A servo motor's rear bearing sits in a pocket of the end shield, with its face flush with the shield's. Your part holds its outer ring in there. The ring is 26 mm outside, and its land is about 1.7 mm wide. The inner ring, 15.1 mm outside, turns and must stay free; it also has to be reached by a press tool once your part is on.

The push on the outer ring is 148 N: 98 N of thrust and 50 N of preload. Three M2 screws are foreseen in the shield, on a 35 mm circle at 105°, 225° and 345°.

Measured from the shield's face, a 19 mm encoder flange turns from 1.4 mm outward, and a 28 mm glass disc from 2.5 mm. Fixed around you: a ring of 43 mm bore, and 5 mm posts at radius 20, midway between the screws. Dry. 60,000 a year.

Steel plate 1.5 mm thick does this, with 1 mm left to the glass disc. It is S355, blanked, tumbled, and zinc plated.

The bore is 21 mm. That clears the turning 19 mm flange by 1 mm all round, lets the press tool reach the inner ring, and still covers the outer ring's land.

The body is a 30 mm disc with three ears for the screws. The ears end at radius 21, inside the 43 mm ring. A full disc out to that radius would hit the posts.

Each screw takes 148 / 3 = 49 N. From the screw to the middle of the land is about 5.5 mm, so an ear bends with 270 N mm. Across the 2.4 mm hole, 4.6 mm of a 7 mm ear is left, which gives about 160 MPa, less than half the yield strength. Radii of 1.5 mm run the ears into the disc.

The part in build123d (millimetres):

```python
"""Bearing retainer."""

import math
from build123d import *

RETAINER_D, RETAINER_BORE, RETAINER_T, RETAINER_EAR, RETAINER_PCD, RETAINER_ANGLE = 30, 21, 1.5, 3.5, 35, 105
CLEAR = {1.6: 1.8, 2: 2.4, 2.5: 2.9, 3: 3.4}  # clearance holes


def polar(r, angle):
    return r * math.cos(math.radians(angle)), r * math.sin(math.radians(angle))


def circle_of(pcd, count, start):
    return [polar(pcd / 2, start + 360 / count * k) for k in range(count)]


RETAINER_SCREWS = circle_of(RETAINER_PCD, 3, RETAINER_ANGLE)

with BuildPart() as retainer:
    with BuildSketch() as plate:
        Circle(RETAINER_D / 2)
        with PolarLocations(RETAINER_PCD / 2 - RETAINER_EAR, 3, RETAINER_ANGLE):
            SlotCenterToCenter(2 * RETAINER_EAR, 2 * RETAINER_EAR)
        fillet([v for v in plate.vertices() if abs(math.hypot(v.X, v.Y) - RETAINER_D / 2) < 0.01 and min(math.dist((v.X, v.Y), p) for p in RETAINER_SCREWS) < 2 * RETAINER_EAR], 1.5)
        Circle(RETAINER_BORE / 2, mode=Mode.SUBTRACT)
        with Locations(*RETAINER_SCREWS):
            Circle(CLEAR[2] / 2, mode=Mode.SUBTRACT)
    extrude(amount=RETAINER_T)

result = retainer.part
```
